On each side of a folding easel two hub pieces, one per leg, lie face to face and turn on an M8 bolt. One shape must serve all four places: 120,000 a year.

From the bolt axis and the meeting face:

- Leg: 19.12 mm coated steel tube, centred on the meeting face and 15 mm beside the axis. Its end lies 29.5 mm from the axis. It has a 4.3 mm hole for a 4 mm blind rivet 48 mm down, facing the other leg.
- The legs stop 38° apart when open and 0.5° when shut.
- The outer face, 16 mm from the meeting face, takes either a spigot (12.6 mm across, 7 mm long) with 36 teeth, or a 12 mm spring, 13 mm long when fitted. The teeth lie at radii of 18.5 to 25 mm, enter 1 mm and have flanks 40° from the axis.
- Loads: 1,250 N along the bolt; 20 N·m from the leg against the open stop.

Clamp force, teeth and a tube socket in one piece point to injection-moulded, 30% glass-filled nylon. The drum is a 54 mm cup with 3 mm walls and ribs, which cools evenly.

Two lugs stand 6 mm out of the meeting face and run in the mate's pockets, whose ends are the open and shut stops. If one half's pair takes all 20 N·m, at a mean radius of 16.6 mm, each lug sees about 600 N. With the force at half height, the 3 mm root sees about 94 MPa, so it needs a load test.

A 13 mm well in the outer face takes either the spigot or the spring. Around it are 36 pockets, 1.2 mm deep, so that only the tooth flanks bear.

The socket holds 41.5 mm of tube. Six beads leave it 0.1 mm of play, while the bore between them can have draft. One side core forms the socket, another the rivet's hole and spot face.

The part in FreeCAD (millimetres):

```python
"""Hub half. Z is the hub's axis, and the mate lies against z = 0. The leg runs toward -Y."""

import FreeCAD as App
import Part
from FreeCAD import Vector
from math import cos, radians, sin, tan

DRAFT, FINE_DRAFT, BORE_DRAFT = 1, 0.75, 0.6
SPLAY, SHUT = 19, 0.5  # each leg from upright; the angle left between the folded legs
TUBE_D = 19
POWDER = 0.06
LEG_OFFSET = 15  # each tube lies beside the hub's axis, so that the legs fold parallel
HUB_D, HUB_T = 54, 16
HUB_WALL, HUB_BOSS_D, HUB_RIB, LUG_H, HUB_GAP = 3, 18.5, 3, 6, 0.7
SOCKET_L, SOCKET_D, SOCKET_ROOT, SOCKET_OUTER_R, SOCKET_INNER_R = 71, 24.5, (23.5, 28), 11, 8
SOCKET_BORE, TUBE_SEAT, BEADS, BEAD_D, TUBE_PLAY, SPOT_D, SPOT_AT = 19.5, 29.5, 6, 3, 0.1, 8.5, 3.2
RIVET_CLEAR = 4.6
RIVET_AT = 48
BOLT_BORE = 8.5
TEETH, TOOTH_RADII, TOOTH_H, TOOTH_FLANK, TOOTH_GAP = 36, (18.5, 25), 1, 40, 0.2  # face teeth lock the tilt in steps of 10 degrees
WELL_D = 13
WELL_DEPTH = HUB_T - HUB_WALL

ORIGIN, X, Z = Vector(0, 0, 0), Vector(1, 0, 0), Vector(0, 0, 1)


def socket_bore():
    """The tube's seat in a hub half, cored on up to the drum."""
    radii = [SOCKET_BORE / 2 + (along - TUBE_SEAT) * tan(radians(BORE_DRAFT)) for along in (0, 2 * SOCKET_L)]
    bore = Part.makeCone(*radii, 2 * SOCKET_L, Vector(LEG_OFFSET, 0, 0), Vector(0, -1, 0))
    bead = Part.makeCylinder(BEAD_D / 2, SOCKET_L - 2, ORIGIN, Vector(0, -1, 0))
    bead = bead.makeChamfer(1, [edge for edge in bead.Edges if isinstance(edge.Curve, Part.Circle)])
    bead_at = (TUBE_D + 2 * POWDER + TUBE_PLAY + BEAD_D) / 2
    beads = []  # beads centre the coated tube
    for i in range(BEADS):
        angle = radians(i * 360 / BEADS)
        beads.append(bead.translated(Vector(LEG_OFFSET + bead_at * cos(angle), 0, bead_at * sin(angle))))
    ledge = Part.makeBox(  # ledge that the tube's end bears on
        2 * (LEG_OFFSET - 7), 2 * TUBE_SEAT, SOCKET_D, Vector(7 - LEG_OFFSET, -TUBE_SEAT, -SOCKET_D / 2)
    )
    return (
        bore.cut(beads)
        .cut(Part.makeCylinder(HUB_D / 2, HUB_T))
        .cut(Part.makeCylinder(HUB_D / 2 + HUB_GAP + 2, HUB_T, Vector(0, 0, -HUB_T)))
        .cut(ledge)
    )


def socket_pin():
    """The rivet's hole and spot face, in the side of the socket that faces the other leg."""
    spot = Vector(SPOT_AT, -RIVET_AT, 0)
    hole = Part.makeCylinder(RIVET_CLEAR / 2, TUBE_D / 2, spot, X)
    return Part.makeCylinder(SPOT_D / 2, 2 * HUB_D, spot, -X).fuse(hole)


def drafted(outline, height, draft):
    """A flat-sided solid from z = 0 to the height. The outline gives its corners for an inset."""
    low, high = [
        [Vector(x, y, z) for x, y in outline(abs(z) * tan(radians(draft)))]
        for z in (0, height)
    ]
    sides = [list(side) for side in zip(low, low[1:] + low[:1], high[1:] + high[:1], high)]
    faces = [Part.Face(Part.makePolygon(corners + corners[:1])) for corners in [low, high] + sides]
    return Part.makeSolid(Part.Shell(faces))


def rectangle(length, width):
    """The outline of a centred rectangle."""
    return lambda inset: [
        (x * (length / 2 - inset), y * (width / 2 - inset))
        for x, y in ((-1, -1), (1, -1), (1, 1), (-1, 1))
    ]


def tooth(clear=0):
    """A face tooth of the part that carries the spigot, along X; with clear, its pocket in a hub half. Only the flanks bear."""
    lean = radians(90 / TEETH)

    def outline(inset):
        ends = TOOTH_RADII[0] - clear + inset, TOOTH_RADII[1] + clear - inset
        middle = (TOOTH_GAP + TOOTH_H / 2) * tan(radians(TOOTH_FLANK)) - inset / cos(lean)
        side = [(r, r * tan(lean) + middle) for r in ends]
        return [(r, -half) for r, half in side] + side[::-1]

    return drafted(outline, TOOTH_GAP + TOOTH_H + clear, TOOTH_FLANK)


def section(along, depth, width):
    """The upper half of the socket's outline, at a distance along the leg."""
    top = width / 2
    half = depth / 2 - top * tan(radians(DRAFT))
    rounds = []
    for side, radius in ((1, SOCKET_OUTER_R), (-1, SOCKET_INNER_R)):
        x = half - radius * tan(radians(45 - DRAFT / 2))
        rounds.append([
            Vector(
                LEG_OFFSET + side * (x + radius * cos(radians(angle))),
                -along,
                top - radius + radius * sin(radians(angle)),
            )
            for angle in (DRAFT, 45 + DRAFT / 2, 90)
        ])
    outer, inner = rounds
    right = Vector(LEG_OFFSET + depth / 2, -along, 0)
    left = Vector(LEG_OFFSET - depth / 2, -along, 0)
    curves = [
        Part.LineSegment(left, right),
        Part.LineSegment(right, outer[0]),
        Part.Arc(*outer),
        Part.LineSegment(outer[2], inner[2]),
        Part.Arc(*inner[::-1]),
        Part.LineSegment(inner[0], left),
    ]
    return Part.Wire([curve.toShape() for curve in curves])


lug_at, stop_at = 270 - SPLAY, 270 + SPLAY - SHUT

sections = [
    section(along, depth, width)
    for along, depth, width in ((0, *SOCKET_ROOT), (SOCKET_L, SOCKET_D, SOCKET_D))
]
hub = Part.makeLoft(sections, True, True)
hub = hub.fuse(hub.mirror(ORIGIN, Z))

# room for the mate's drum
spread = HUB_T * tan(radians(DRAFT))
room_r = HUB_D / 2 + HUB_GAP
hub = hub.cut(Part.makeCone(room_r + spread, room_r, HUB_T, Vector(0, 0, -HUB_T)))
hub = hub.cut(
    drafted(rectangle(2 * (HUB_D + spread), SOCKET_D + 2 * spread), HUB_T, DRAFT).translated(Vector(0, 0, -HUB_T))
)

drum = Part.makeCone(HUB_D / 2, HUB_D / 2 - spread, HUB_T)
drum = drum.makeFillet(0.8, [edge for edge in drum.Edges if edge.BoundBox.ZMin > HUB_T / 2])
hub = hub.fuse(drum)

# pockets between ribs
corner_r = 0.8
pocket_h = HUB_T - HUB_WALL
ribs = [
    Part.makePlane(
        HUB_D, HUB_RIB + 2 * corner_r, Vector(0, (beside - 0.5) * HUB_RIB - corner_r, 0)
    ).rotated(ORIGIN, Z, angle + turn)
    for angle, beside in ((lug_at, -0.5), (stop_at, 1.5), (0, 0))
    for turn in (0, 180)
]
rim, boss = [
    Part.Face(Part.Wire(Part.makeCircle(radius)))
    for radius in (HUB_D / 2 - HUB_WALL - corner_r, HUB_BOSS_D / 2 + corner_r)
]
cores = rim.cut([boss] + ribs)  # the pockets' outlines, less the radius of their corners
pockets = []
for core in cores.Faces:
    low = core.makeOffset2D(corner_r).Wires[0]
    high = core.makeOffset2D(corner_r - pocket_h * tan(radians(FINE_DRAFT))).Wires[0]
    pockets.append(Part.makeLoft([low, high.translated(Vector(0, 0, pocket_h))], True, True))
hub = hub.cut(pockets)

# two lugs run in the mate's pockets and stop the legs, open and shut
lug_l = (HUB_D - HUB_BOSS_D) / 2 - HUB_WALL - 2
lug_x = HUB_BOSS_D / 2 + 1 + lug_l / 2
lug = drafted(rectangle(lug_l, HUB_RIB), -LUG_H, FINE_DRAFT)
hub = hub.fuse([
    lug.translated(Vector(x, y, 0)).rotated(ORIGIN, Z, lug_at)
    for x, y in ((lug_x, -HUB_RIB / 2), (-lug_x, HUB_RIB / 2))
])

well_end_r = WELL_D / 2 - WELL_DEPTH * tan(radians(BORE_DRAFT))
hub = hub.cut(Part.makeCone(well_end_r, WELL_D / 2, WELL_DEPTH, Vector(0, 0, HUB_T - WELL_DEPTH)))
hub = hub.cut(Part.makeCylinder(BOLT_BORE / 2, HUB_T))

tooth_pocket = tooth(TOOTH_GAP).rotated(ORIGIN, X, 180).translated(Vector(0, 0, HUB_T + TOOTH_GAP))
hub = hub.cut([
    tooth_pocket.rotated(ORIGIN, Z, lug_at + i * 360 / TEETH)  # one pocket lies plumb when the legs are spread
    for i in range(TEETH)
])

result = hub.cut(socket_bore()).cut(socket_pin()).removeSplitter()
Part.show(result)
```
